Inside a covered arm, this piece joins four miniature guide blocks and a ball nut to a plate outside, and the arm slides over it. With the screw axis and the middle of the plate's hole pattern as datum, the blocks (27 × 45.4 mm, M3 on a 20 mm square) have their tops 12 mm below the axis on rails 53 mm apart; the nut has a 28 mm body, 47 mm long, and a 48 mm flange, 10 mm thick, with M5 screws on a 38 mm circle; the way out on each side lies between a wall top 1 mm and a cover edge 22 mm above the axis, the cover being 78 mm wide with its top 30 mm above the axis; and the plate needs M5 threads at ±14 and ±42 mm along, ±47.5 mm across, and 5 mm dowels at 0, ±47.5 mm. The load is 49 N m about the plate's normal, 118 N of weight and 1,080 N along the screw; stops 712 mm apart must leave 565 mm of stroke, two 3.5 mm cables cross on one side, and 300 are made a year. The arm's walls stand 83 mm apart inside. The piece also carries four 5 mm buffers on M4 studs, at ±32 mm across and 6 mm above the axis, a sensor flag on two M3 screws 20 mm below the axis, and a clamp for the cables on one M3 screw.

The 49 N m falls on the guide blocks as a couple, so I spread them. The wings need only 108 mm of length for their screws, but the part under the cover runs 18 mm further at one end. The blocks then stand 61 mm apart and bear 49 / (2 × 0.061) = 400 N each, plus 30 N of weight.

It is milled from a 6061 block in five set-ups, since the top, the underside, both ends and one flank all have holes, and anodised. The nut seat is bored from the block seats, so that screw and rails run parallel.

The deck is 14.5 mm thick and leaves the wall 2 mm and the cover's edge 4.5 mm. Wings rise past the cover to 2 mm above it. A tongue reaches down between the blocks; one flank is their datum, and the other has 1 mm of play.

A notch takes the nut's flange. The cables have an open way through one wing. A drilled way from an M8 nipple in the flank greases the nut with the cover on.

The part in FreeCAD (millimetres):

```python
"""Y carriage.

x runs along the screw from the middle of the plate's hole pattern, y across, and z up from the arm's underside, which lies 37 below the screw's axis.
"""

import math
import FreeCAD as App
import Part
from FreeCAD import Vector

UP, DOWN, HEAD, TAIL = Vector(0, 0, 1), Vector(0, 0, -1), Vector(-1, 0, 0), Vector(1, 0, 0)
SIDES = (-1, 1)
PITCH = {2: 0.4, 2.5: 0.45, 3: 0.5, 4: 0.7, 5: 0.8, 6: 1, 8: 1.25, 12: 1, 20: 1.5, 23: 1}
CLEARANCE = {2: 2.4, 2.5: 2.7, 3: 3.4, 4: 4.5, 5: 5.5, 6: 6.6, 8: 9}
COUNTERBORE = {2: 4.2, 2.5: 5, 3: 6, 4: 7.5, 5: 9.5, 6: 11, 8: 14}
LEAD_IN = 0.5  # chamfer on seats, spigots and shaft ends
CUTTER_R = 3.2  # inside corners of milled outlines
POCKET_R = 6.5  # inside corners of deep pockets
AXIS_Z = 37
SEAT_Z = 12
NUT_D = 28
NUT_L = 47
NUT_PCD = 38
GREASE_ANGLE, GREASE_PORT_D = 25, 4  # the port in the flange's bearing face, on the screws' circle
TONGUE_Z, TUNNEL_D, WALL_GAP = 17, 20, 2
TONGUE_PLAY = 1  # on the -y side; the tongue's +y flank is the datum, against which that rail's blocks are pressed and tightened
NOTCH_W, NOTCH_L = 51, 15  # takes the nut's flange and its screw heads
BUFFER_STUD = 6
BUFFER_Y = 32
BUFFER_Z = 43
FLAG_AT = 25
FLAG_HOLES = [(-4.5, 2), (4.5, 2)]
NIPPLE_M, NIPPLE_L, GREASE_RISE = 8, 5.5, 5.5  # the grease way runs in from a flank, this far above the deck's underside
CABLE_PITCH = 3.6
CROSSING_W, CROSSING_OUT = 14, 4  # open cable way in a wing, to beyond its middle
CLAMP_L = 8
CLAMP_REACH = 7.5

# The rail's ball block
guide_screw = 3
guide_height = 13
guide_width = 27
guide_length = 45.4
guide_holes = (20, 20)
guide_thread_l = 4

wall_z = 38
rail_y = 26.5
carriage_l = 108  # over its wings
overhang = 18  # of its middle beyond the wings, under the cover at the tail end; spreads the blocks, and stops the arm's tail end 8 short of the plate outside
first_block = 19.5  # from the carriage's head end to its first guide blocks
block_screw_l = 25
deck_z = 54.5
wing = (42, 53)
wing_z = 69
wing_screw = 5
wing_holes = (14, 42)
wing_dowel = 0
nut_angles = (0, 45, 135, 180)
grease = (-1, 6.5)  # side of the nipple, and its distance from the nut's flange
cable_sides = (-1,)  # of the deck, on which cables cross
cable_y = 24.2
clamp_x = -9.5
crossing_x = -28
dip = 1.5  # in the deck, which leads the cables under the cover's edge to the wing

end = carriage_l / 2
tail_x = end + overhang
tongue = rail_y - guide_width / 2
belly = rail_y + guide_width / 2
belly_z = SEAT_Z + guide_height
under_z = wall_z + WALL_GAP
wing_y = sum(wing) / 2
nut_x = NOTCH_L - end
seat_end = nut_x + NUT_L + 1
blocks_x = (first_block + (guide_length - carriage_l) / 2, tail_x - guide_length / 2)
DOWEL_L = {4: 8, 5: 12, 6: 16}


def drill(diameter, out, points, depth, pointed=False):
    """Tools for like holes that start at the points, on a face that looks along out."""
    inward = out * -1
    tools = []
    for p in points:
        tools.append(Part.makeCylinder(diameter / 2, depth, p, inward))
        if pointed:  # ends in the drill's cone
            tools.append(Part.makeCone(diameter / 2, 0, 0.3 * diameter, p + inward * depth, inward))
    return tools


def tap(size, out, points, depth, passage=0, pointed=False):
    """Tools for threads; passage is the depth to which a thread's core hole runs on."""
    core_depth = passage or depth + 2.5 * PITCH[size]
    return drill(size - PITCH[size], out, points, core_depth, pointed) + drill(size, out, points, depth)


def left_half(half):
    return [(-y, z) for y, z in reversed(half)]


def pocket(x0, x1, y0, y1, floor, top, radius):
    """A block with its upright edges rounded."""
    y0, y1 = sorted((y0, y1))
    box = Part.makeBox(x1 - x0, y1 - y0, top - floor, Vector(x0, y0, floor))
    upright = [e for e in box.Edges if e.BoundBox.XLength < 0.001 and e.BoundBox.YLength < 0.001]
    return box.makeFillet(radius, upright)


def circle_points(diameter, angles):
    return [(diameter / 2 * math.cos(math.radians(a)), diameter / 2 * math.sin(math.radians(a))) for a in angles]


def grid_points(across, up):
    return [(a * across / 2, b * up / 2) for a in SIDES for b in SIDES]


def round_screw(x, points):
    """Points about the ball screw's axis, in the cross section at x."""
    return [Vector(x, y, AXIS_Z + z) for y, z in points]


def carriage_outline():
    """A tongue for the nut, a belly on the guide blocks, a deck through both slots, and a wing up past each edge of the cover."""
    inner, outer = wing
    datum, free = ([(y - LEAD_IN, TONGUE_Z), (y, TONGUE_Z + LEAD_IN), (y, belly_z)] for y in (tongue, tongue - TONGUE_PLAY))
    rest = [(belly, belly_z), (belly, under_z), (outer, under_z), (outer, wing_z), (inner, wing_z), (inner, deck_z)]
    return datum + rest + left_half(free + rest)


def grease_holes():
    """From the nipple in a flank across to the port."""
    side, along = grease
    (y, z), = circle_points(NUT_PCD, [GREASE_ANGLE])
    flank = wing[1]
    port = drill(GREASE_PORT_D, HEAD, round_screw(nut_x, [(side * y, z)]), along + 2, pointed=True)
    nipple = tap(NIPPLE_M, Vector(0, side, 0), [Vector(nut_x + along, side * flank, under_z + GREASE_RISE)],
                 NIPPLE_L + 2, passage=flank - y - 1, pointed=True)
    return port + nipple


def carriage_holes():
    blocks = [Vector(x + dx, s * rail_y + dy, deck_z) for s in SIDES for x in blocks_x for dx, dy in grid_points(*guide_holes)]
    through = deck_z - belly_z
    wings = [Vector(a * x, s * wing_y, wing_z) for s in SIDES for a in SIDES for x in wing_holes]
    dowels = [Vector(wing_dowel, s * wing_y, wing_z) for s in SIDES]

    # guide blocks
    tools = drill(CLEARANCE[guide_screw], UP, blocks, through)
    tools += drill(COUNTERBORE[guide_screw], UP, blocks, through + guide_thread_l - 1 - block_screw_l)
    # wings
    tools += tap(wing_screw, UP, wings, 2 * wing_screw)
    # blind holes for half of a dowel, which so can't walk out
    tools += drill(wing_screw, UP, dowels, DOWEL_L[wing_screw] / 2)
    # nut
    tools += tap(5, HEAD, round_screw(nut_x, circle_points(NUT_PCD, nut_angles)), 11.5)
    # head and tail buffers
    tools += tap(4, HEAD, [Vector(-end, s * BUFFER_Y, BUFFER_Z) for s in SIDES], BUFFER_STUD + 1.2)
    tools += tap(4, TAIL, [Vector(tail_x, s * BUFFER_Y, BUFFER_Z) for s in SIDES], BUFFER_STUD + 1.2)
    # flag
    tools += tap(3, DOWN, [Vector(FLAG_AT + x, y, TONGUE_Z) for x, y in FLAG_HOLES], 6)
    # cable clamps
    tools += tap(3, UP, [Vector(clamp_x, s * (cable_y - CLAMP_REACH), deck_z) for s in cable_sides], 7)
    return tools


def deck_pockets():
    """The cable ways, all open from above."""
    floor, pockets = deck_z - dip, []
    x0, x1 = crossing_x - CROSSING_W / 2, crossing_x + CROSSING_W / 2
    for s in cable_sides:
        pockets.append(pocket(x0, clamp_x - (CLAMP_L + 1) / 2, s * (cable_y - CABLE_PITCH - 1.5), s * (wing[0] - 1),
                              floor, deck_z, CUTTER_R))
        pockets.append(pocket(x0, x1, s * (wing_y - CROSSING_W - 2), s * (wing_y + CROSSING_OUT), floor, wing_z, CUTTER_R))
    return pockets


def overhang_cuts():
    return [pocket(end, tail_x + 10, s * belly, s * (wing[1] + 10), 0, wing_z, POCKET_R) for s in SIDES]


def bore():
    """The nut's seat with its lead-in, and the screw's tunnel, on the ball screw's axis."""
    return [Part.makeCone(NUT_D / 2 + LEAD_IN, NUT_D / 2, LEAD_IN, Vector(nut_x, 0, AXIS_Z), TAIL),
            Part.makeCylinder(NUT_D / 2, seat_end - nut_x - LEAD_IN, Vector(nut_x + LEAD_IN, 0, AXIS_Z), TAIL),
            Part.makeCylinder(TUNNEL_D / 2, tail_x - seat_end, Vector(seat_end, 0, AXIS_Z), TAIL)]


outline = [Vector(-end, y, z) for y, z in carriage_outline()]
carriage = Part.Face(Part.makePolygon(outline + outline[:1])).extrude(Vector(end + tail_x, 0, 0))
notch = Part.makeBox(NOTCH_L, NOTCH_W, wing_z, Vector(-end, -NOTCH_W / 2, 0))

for tool in [notch] + overhang_cuts() + bore() + deck_pockets() + carriage_holes() + grease_holes():
    carriage = carriage.cut(tool)

result = carriage.removeSplitter()
Part.show(result)
```
